The head of a stacker's mast needs a cross member that joins its two columns and carries equipment. x is from the centreline, y rearward from the truck's front, z from the floor.

**Columns.** Steel channels with flange faces at y 505, x 310 to 365 each side, topped at z 2,100. Box posts begin at x ±365. The lifting carriage passes at y 515.

**In front, on y 490.** An electronics box (30 kg with its pole), M8 at x ±335, z 1,905 and 2,070, and x ±45, z 2,065. M4 units inside it at x −302 and −98, z 1,918 and 2,032, and x 188 and 322, z 1,933 and 2,047.

**Behind.** A cable reel, M6 at x 113 and 207, z 1,985 and 2,075, its 19 mm plug passing through at x 140, z 2,010. A switch, M4 at x 263, z 1,965 and 2,025.

An off-centre load pushes one column sideways with 4.5 kN. 200 a year.

The member fills the space between the box's back at y 490 and the channel flanges at y 505, so it is a 15 mm plate in S355, welded to both columns. That leaves 10 mm to the passing carriage.

It is 730 mm long, to fit between the posts, and 220 mm high, from z 1,880 to the top of the mast. The height takes in every fixing, and gives long upright welds that keep the columns square when one is pushed sideways. The direct stress from 4.5 kN is only 4,500 / 3,300 = 1.4 MPa; stiffness matters more.

All equipment screws go into tapped holes. An M8 has twelve pitches in 15 mm, so nothing needs a nut on the side where the carriage runs.

One 30 mm hole lets the reel's plug through. The outline and the 30 mm hole are laser-cut. The holes for threads, 6.8 mm for M8, 5 mm for M6 and 3.3 mm for M4, are narrower than half the plate's thickness, too narrow for a clean laser cut, so all of them are drilled, and the threads are tapped afterwards.

The part in CadQuery (millimetres):

```python
"""Top tie."""

import cadquery as cq


def pair(u):
    return (-u, u)


def grid(us, vs):
    return [(u, v) for u in us for v in vs]


def around(centre, places):
    return [(centre[0] + u, centre[1] + v) for u, v in places]


BULK_Y, BULK_T = 478, 12
BACK_Y = BULK_Y + BULK_T
MAST_X = 365
MAST_TOP = 2100
TIE_T = 15
TIE_Y = BACK_Y + TIE_T
TOP_TIE = (1880, MAST_TOP)
SWITCH_X, SWITCH_Z, SWITCH_SCREW = 263, (400, 1300, 1995), 30
REEL_AT = (160, 2030)
REEL_SCREWS = grid(pair(47), pair(45))
REEL_PLUG = (140, 2010)
BOX_BOLTS, BRACKET_BOLTS = grid(pair(335), (1905, 2070)), grid(pair(45), [2065])
UNITS = {
    "computer": ((-200, 1975), (190, 130)),
    "safety": ((255, 1990), (120, 130)),
}


def front(y):
    """Sketch plane with x and z; it extrudes toward -y."""
    return cq.Workplane("XZ", origin=(0, y, 0))


def ears(*units):
    """Where four screws hold each cased unit: on flanges at its left and right."""
    return [at for unit in units for middle, (w, h) in [UNITS[unit]] for at in around(middle, grid(pair(w / 2 + 7), pair(h / 2 - 8)))]


def switch_screws(z):
    return grid([SWITCH_X], (z - SWITCH_SCREW, z + SWITCH_SCREW))


def tie(span):
    return front(TIE_Y).moveTo(0, sum(span) / 2).rect(2 * MAST_X, span[1] - span[0]).extrude(TIE_T)


plate = (
    tie(TOP_TIE)
    .copyWorkplane(front(BACK_Y))
    .pushPoints(BOX_BOLTS + BRACKET_BOLTS).hole(8)
    .pushPoints(switch_screws(SWITCH_Z[2]) + ears("computer") + ears("safety")).hole(4)
    .pushPoints(around(REEL_AT, REEL_SCREWS)).hole(6)
    .pushPoints([REEL_PLUG]).hole(30)
)

result = plate
```
